An outdoor transformer of up to 1,000 kg stands on two feet and is moved by fork-lift. Two of these bars join the feet and rest on the forks.

- Feet: the webs that face each other are 698 mm apart. Their tops are 89 mm above the ground. The corner between web and top is rounded to 10 mm.
- Floor: a thin sheet lies on the feet at 89 mm, with bolt heads 7 mm high below it. Forks must touch neither.
- Forks: 50 mm thick, centred 400 mm apart. They pass under both bars.
- Width: the rear bar has 62 mm, between the floor's air slots and the ends of the feet.
- Load: half the weight on each bar, so 2,450 N comes down at each end. It stands on the top of the foot, 36 mm outside the web.
- Outdoor use. No water may stay trapped in the part.
- 600 a year.

Height decides this part. Forks take 50 mm of the 89 mm under the floor, so I use S235 box tube laid flat, 50 wide, 30 high and 3 mm thick. With its top level with the feet it leaves 59 mm for the forks. A tube 40 mm high would leave 49 mm, and they would not enter.

The tube is sawn square to 698 mm and welded to both webs. The feet's rounded corners leave a gap of 3 to 10 mm at its top wall. The weld must fill this gap, because the load outside the web pulls at the top of the joint, and it is ground level so that the floor lies flat. The weight comes down 149 + 36 = 185 mm outside a fork: 2,450 N x 185 mm = 453 N m. The weakest section, at the drain hole, has a modulus of about 3,430 mm³, which gives 132 MPa against a yield of 235 MPa.

The webs and the welds close the tube's ends, so a 6 mm hole in the middle of the lower wall lets water out. The bar is powder-coated together with the feet.

The model, in build123d:

```python
"""Fork bar. Welded between the feet, so that forks bear neither on the floor nor on its bolts

The origin is the middle of the bar, 74 above the ground.
"""

from build123d import *

BOX_R = 6  # outside corners of box tube
FOOT_Y = 349
FORK_BAR = (50, 30)
FORK_BAR_WALL = 3
DRAIN_D = 6
UNDER_BASE = (Align.CENTER, Align.CENTER, Align.MAX)


def box_section(plane, size, wall):
    with BuildSketch(plane) as section:
        RectangleRounded(*size, BOX_R)
        RectangleRounded(size[0] - 2 * wall, size[1] - 2 * wall, BOX_R - wall, mode=Mode.SUBTRACT)
    return section.sketch


with BuildPart() as bar:
    extrude(box_section(Plane.XZ, FORK_BAR, FORK_BAR_WALL), FOOT_Y, both=True)
    Cylinder(DRAIN_D / 2, FORK_BAR[1], align=UNDER_BASE, mode=Mode.SUBTRACT)

result = bar.part
```
